- Job: the hanging point of a hand-guided drum lifter. The user moves the hook along it to balance the tool.
- Below: the flat top of a horizontal stainless arm, 30 mm wide, that runs forward from a vertical mast.
- Above: a quick link of 6 mm wire, 14 mm wide inside, its end bent to a half circle. It hangs across the arm and must pass through by hand.
- Hanging points are needed from about 50 to 210 mm in front of the mast's centre line.
- Load: up to 490 N upward. The tool and its drum weigh 407 N.
- The user levels the tool at a grip 388 mm below the hook. One step should change that force by no more than 30 N.
- Clean room, wiped down daily.
- 20 a year.

Balance has to be set in steps that a hand hardly notices. At 22.5 mm pitch, one step shifts 407 x 22.5 / 388 = 24 N at the grips, and eight holes span 157.5 mm. A sliding hook would need a clamp that can work loose; a hole can't.

The rail is 10 mm plate of stainless 304, so it welds to the arm and doesn't rust. It leaves 2 mm each side inside the link. The holes are 16 mm, wide enough to feed 6 mm wire through. The link's bend has an inside radius of 7 mm, so it touches a hole near its two ends, not in the middle. Each hole is therefore countersunk 1.5 mm on both sides, which leaves a blunt edge there instead of a sharp one.

Above each hole stand 9 mm of metal: 490 N over two shear faces of 9 x 10 mm is under 3 MPa. The outline, 184 x 35 mm with 6 mm top corners, is laser cut; the holes are drilled for a smooth bore.

CAD program (build123d, mm):

```python
"""Rail. Origin: middle of the lower edge, on the arm's top, 130 mm in front of the mast's centre line; x runs forward, y up."""

from build123d import *

RAIL_L = 184
RAIL_H = 35
RAIL_T = 10
RAIL_R = 6
RAIL_HOLES, RAIL_PITCH, RAIL_HOLE_D, RAIL_SINK, RAIL_HOLE_H = 8, 22.5, 16, 1.5, 18


def outline_of(corners, plane=Plane.XY):
    """A polygon; a corner's third number is its radius."""
    with BuildSketch(plane) as outline:
        points = [c[:2] for c in corners]
        area = sum(a[0] * b[1] - b[0] * a[1] for a, b in zip(points, points[1:] + points[:1]))
        Polygon(*(points if area > 0 else points[::-1]), align=None)
        for x, y, r in (c for c in corners if len(c) == 3):
            fillet(outline.vertices().sort_by_distance((x, y, 0))[0], r)
    return outline.sketch


def facing(at, normal):
    return Plane(origin=at, z_dir=normal).location


RAIL_HOLE_X = [RAIL_PITCH * (k - (RAIL_HOLES - 1) / 2) for k in range(RAIL_HOLES)]

with BuildPart() as rail:
    end = RAIL_L / 2
    extrude(outline_of([(-end, 0), (end, 0), (end, RAIL_H, RAIL_R), (-end, RAIL_H, RAIL_R)]), RAIL_T / 2, both=True)
    with Locations(*[facing((x, RAIL_HOLE_H, side * RAIL_T / 2), (0, 0, side)) for x in RAIL_HOLE_X for side in (-1, 1)]):
        CounterSinkHole(RAIL_HOLE_D / 2, RAIL_HOLE_D / 2 + RAIL_SINK, RAIL_T, 90)

result = rail.part
```
